A motor's encoder reads a small magnet that turns with the shaft. This piece fixes the magnet to the shaft's tail.

- Datum: the shoulder where the shaft steps from 12 mm to its tail.
- Tail: 7.98 mm across and 5.5 mm long, with a flat 3.5 mm from the axis along its last 5 mm.
- Magnet: 10 mm across, 2.5 mm thick, magnetised across its diameter, outer face 10 mm from the shoulder.
- Sensor: 1.8 mm beyond that face. The magnet may run at most 0.3 mm off its centre, all fits counted, and its field must not be weakened.
- Room: it turns inside a 17 mm hole.
- Speed up to 6000 rpm, in air of 85 °C; the angle to the shaft must never slip.
- 50,000 a year.

Steel would draw the magnet's field away from the sensor, so the hub is brass, which also turns and taps quickly from bar.

It is 15 mm across and 10 mm long, which leaves 1 mm all round in the 17 mm hole. One end has an 8 mm bore, 6 mm deep, so the hub meets the shoulder before the tail touches bottom. The other end has a pocket 10.06 mm across and 2.5 mm deep, in which the magnet is bonded flush. Both have close fits, because their errors add up at the sensor.

An M3 thread runs in from the side, 3 mm from the shoulder. A set screw 4 mm long presses on the tail's flat and ends within 0.2 mm of the hub's surface, so it turns clear of its surroundings. A 4 mm hole joins bore and pocket and lets air escape.

The model, in CadQuery:

```python
"""Magnet hub."""

import cadquery as cq

LEAD_IN = 0.3
GLUE_GAP = 0.06
M3 = 3
TAIL_D = 8
MAGNET_HUB_D = 15
MAGNET_HUB_L = 10
MAGNET_HUB_BORE_L = 6
MAGNET_HUB_VENT = 4
SET_SCREW_AT = 3
SENSOR_MAGNET_D, SENSOR_MAGNET_T = 10, 2.5  # 1.8 from the sensor it gives about 80 mT, of the 30 to 1000 that this takes

pocket = SENSOR_MAGNET_D + GLUE_GAP
hub = (
    cq.Workplane("XY")
    .circle(MAGNET_HUB_D / 2)
    .extrude(MAGNET_HUB_L)
    .faces("<Z")
    .workplane()
    .hole(TAIL_D, MAGNET_HUB_BORE_L)
    .faces(">Z")
    .workplane()
    .cboreHole(MAGNET_HUB_VENT, pocket, SENSOR_MAGNET_T)
    .faces("<Z or >Z")
    .edges()
    .chamfer(LEAD_IN)
)
set_screw = cq.Workplane("YZ").center(0, SET_SCREW_AT).circle(M3 / 2).extrude(MAGNET_HUB_D)

result = hub.cut(set_screw)
```
